We need the channel that lies across the underside of a steel beam and carries a hanging load; 6,000 a year, for dry indoor use. It is the 1-5/8 inch trade section: 41.3 mm square outside, with a 22.2 mm mouth facing down.

Measure from mid-length and from the underside of the lips. A sliding bar inside hangs on the lips. Its two grooves are 4.6 mm wide at 24.7 mm centres, and their floors sit at height 7.0. Two U-bolts pass round the channel with 43 mm between their legs, as far out as 189 mm each way. Clamp plates stand on the top face and reach up to 36 mm beyond the legs. Stock fittings also bolt to the top face with half inch bolts every 50.8 mm, and need 7 mm of adjustment either way.

Between the U-bolts, the worst load is 2,224 N at the middle of a 378 mm span.

The clamps reach 189 + 36 = 225 mm from the middle, so I make the channel 457.2 mm long, 228.6 each way.

It is roll formed from galvanised DX51D, 2.5 mm thick. The lips curl in and stand up to 7 mm, which puts their edges on the floors of the bar's grooves. The upper corners have a 2 mm inside radius, near the tightest that the zinc coating bears.

Nine slots, 14.3 × 28.6 mm at 50.8 mm, take the half inch bolts with almost 8 mm either way. They lie in the middle of the back, clear of the bends, so they can be punched in the flat strip.

The slots cost some strength. About 2,800 mm³ of modulus is left, and 2,224 × 378 / 4 = 210 Nm gives 75 MPa. That is about half of the 140 MPa that I count on from this steel.

CAD program (CadQuery, mm):

```python
"""Strut. Slotted channel along y, web up, its lips standing on z = 0."""

import cadquery as cq

INCH = 25.4
STRUT_SIDE = 41.3
STRUT_LENGTH = 18 * INCH
STRUT_WALL = 2.5
STRUT_MOUTH = 22.2
STRUT_BEND_R = 2  # the tightest inside radius that galvanised strip bears
LIP_HEIGHT = 7
LIP_R = (STRUT_SIDE - STRUT_MOUTH) / 4
SLOT_LENGTH = 9 / 8 * INCH
SLOT_WIDTH = 9 / 16 * INCH
SLOT_PITCH = 2 * INCH
SLOT_COUNT = 9

side, mouth = STRUT_SIDE / 2, STRUT_MOUTH / 2
bend = STRUT_BEND_R + STRUT_WALL  # outside radius

# Half the channel, from the middle of the web round to the lip and back
strut = (
    cq.Workplane("XZ")
    .moveTo(0, STRUT_SIDE)
    .lineTo(side - bend, STRUT_SIDE)
    .tangentArcPoint((side, STRUT_SIDE - bend), relative=False)
    .lineTo(side, LIP_R)
    .threePointArc((side - LIP_R, 0), (mouth, LIP_R))
    .lineTo(mouth, LIP_HEIGHT)
    .lineTo(mouth + STRUT_WALL, LIP_HEIGHT)
    .lineTo(mouth + STRUT_WALL, LIP_R)
    .threePointArc((side - LIP_R, STRUT_WALL), (side - STRUT_WALL, LIP_R))
    .lineTo(side - STRUT_WALL, STRUT_SIDE - bend)
    .tangentArcPoint((side - bend, STRUT_SIDE - STRUT_WALL), relative=False)
    .lineTo(0, STRUT_SIDE - STRUT_WALL)
    .close()
    .extrude(STRUT_LENGTH / 2, both=True)
    .mirror("YZ", union=True)
)

slots = (
    cq.Workplane("XY", origin=(0, 0, STRUT_SIDE))
    .rarray(1, SLOT_PITCH, 1, SLOT_COUNT)
    .slot2D(SLOT_LENGTH, SLOT_WIDTH, 90)
    .extrude(-STRUT_WALL)
)

result = strut.cut(slots)
```
